Behind the side panel of a table-top camera dolly sits an infrared receiver that must see a hand-held remote from the front and from the sides. Design the window that covers it, for 10,000 dollies a year used indoors and in dry weather. The panel is PC-ABS, 1 mm thick, with a round 4.6 mm hole; on its inside nothing else comes within 4.5 mm of the hole's centre. The window must hide the electronics and must not be pushed in or pulled out by a finger.

Polycarbonate can be dyed so that it looks black yet passes infrared, and it welds to a PC-ABS panel, so the window needs no clip or glue. It is injection moulded.

The body is 4.4 mm across, which leaves 0.1 mm all round in the hole. A flange of 6.2 mm, 0.9 mm thick, lies against the panel's inside. It stops the window from being pulled out and gives the weld its area; the weld takes a push from outside.

The front stands 1 mm proud with its edge rounded to 1.9 mm, so that it forms a dome and light from the side can enter. A blind hole from behind leaves 1.2 mm at the front and about 1 mm round the side, so the section stays thin and even in front of the receiver.

CAD program (build123d, mm):

```python
"""Receiver window. The domed infrared window."""

from build123d import *

PANEL_WALL = 1
EYE_D = 4.6
EYE_FLANGE = (3.1, 0.9)


def outline(plane, *corners):
    """A closed outline on a plane through corners (u, v), or (u, v, radius) where one is rounded."""
    with BuildSketch(plane) as sketch:
        Polygon(*[corner[:2] for corner in corners], align=None)
        for u, v, *radius in corners:
            if radius:
                fillet(sketch.vertices().sort_by_distance((u, v, 0))[0], *radius)
    return sketch.sketch


r, top, (flange, back) = EYE_D / 2 - 0.1, PANEL_WALL + 1, EYE_FLANGE
with BuildPart() as window:
    revolve(outline(Plane.XZ, (0, top), (r, top, 1.9), (r, 0), (flange, 0), (flange, -back), (1.3, -back), (1.2, top - 1.2, 0.9), (0, top - 1.2)), Axis.Z)

result = window.part
```
